Dirty water and air enter the waste tank through a port in its floor. A pipe must lead them up and let them out above the water.

Heights are from the shoulder in that port. Above the shoulder the port is a 22 mm pocket; below it is a 19 mm bore. The tank's floor is 7 mm up and the underside of its top 191.5 mm. A float shuts off the suction when the water stands about 165 mm up. A baffle passes 17 mm from the port's axis.

The blower draws 5 l/s and can pull 6 kPa. Air speed should be at least 15 m/s, so that the water is carried up.

The tank is polypropylene. The joint in the pocket must stay tight for the tank's life, against detergent and emptying by hand. 2,000 a year.

Polypropylene resists glue but welds well to itself, so the pipe is plain PP tube, sawn to length and spun into the pocket.

It is 22 mm outside with a 1.5 mm wall. The 19 mm bore continues the port without a step where hair could catch, and 5 l/s through 284 mm² gives 18 m/s.

The length is 179.5 mm. The mouth then stands about 14 mm above the water at which the float shuts, so the tank can't drain back down the pipe. It also leaves 12 mm below the tank's top. The ring-shaped way out there is π × 19 × 12 = 716 mm², two and a half times the bore, so it doesn't throttle the flow.

Beside the pipe, 6 mm remain to the baffle.

The model, in CadQuery:

```python
"""Inlet pipe."""

import cadquery as cq

THIN = 2.5
PLATE = 3
DECK = 153
DECK_TOP = DECK + PLATE
TANK_LOW = DECK_TOP + 3
PORT_BORE = 22

PIPE_LOW = TANK_LOW + THIN - 7
INLET_PIPE_TOP = 334
outer = PORT_BORE
inner = PORT_BORE - 3
high = INLET_PIPE_TOP - PIPE_LOW

result = cq.Workplane("XY").circle(outer / 2).circle(inner / 2).extrude(high)
```
